Needed: 240 a year of a side wall for a battery holder, two per vehicle.

The battery is 98 mm long, 70 mm wide and 47 mm high, weighs 0.8 kg and lies on a 1.2 mm steel deck. Between battery and wall goes a sponge pad, 60 x 36 x 3 mm, which has to be squeezed to 2 mm. That puts the wall's inner face 37 mm from the battery's centre line. The pad then pushes outward with up to about 150 N, centred on the battery's side.

A flat cover plate rests on both walls and must clear the battery. It comes off with a screwdriver when the battery is changed. People will pick up the 2.5 kg vehicle by this plate, so allow 12.5 N of lift on each wall. The deck ends 52.5 mm from the centre line and can be reached from below.

The wall is a spacer that has to hold screws in both long edges. A plain piece of PVC strip does that: 77 mm long, 48 mm high and 8 mm thick, sawn and drilled. The height leaves 1 mm between battery and plate.

Each edge has two pilot holes of 2.3 mm, 48 mm apart and 16 mm deep. The lower pair takes screws from under the deck, the upper pair those of the plate. In 8 mm of thickness each hole keeps 2.8 mm of plastic on either side, and 16 mm stays solid between upper and lower holes.

Held at both edges, the wall bends as a beam under the pad: 150 x (48/4 - 36/8) = 1,125 Nmm. Over a section modulus of 821 mm³ that is 1.4 MPa. With the plate off, only the lower screws hold the wall against the pad, 23.5 mm above the deck: up to 150 x 23.5 = 3,525 Nmm, or 4.3 MPa, where PVC yields at about 50. The wall then tips about its outer lower edge, 4 mm from the screws, and pulls on them with 3,525/4 = 881 N, 440 N each. A 2.9 x 13 mm tapping screw has about 9 mm of full thread in the wall, so the PVC round it is sheared with 440/(3.14 x 2.9 x 9) = 5.4 MPa, and bears some 30. The screws set the thickness, not the load.

CAD program (CadQuery, mm):

```python
"""Battery wall. The origin is its middle, 41 mm from the battery's centre line and 24 mm above the deck; Z is up."""

import cadquery as cq

pilot = {2.2: 1.7, 2.5: 1.8, 2.9: 2.3, 3: 2.1}
holder_l = 77
wall_t = 8
wall_h = 48
holder_pitch = 48
holder_depth = 16

result = (
    cq.Workplane("XY")
    .box(holder_l, wall_t, wall_h)
    .faces(">Z")
    .workplane()
    .rarray(holder_pitch, 1, 2, 1)
    .hole(pilot[2.9], holder_depth)
    .faces("<Z")
    .workplane()
    .rarray(holder_pitch, 1, 2, 1)
    .hole(pilot[2.9], holder_depth)
)
```
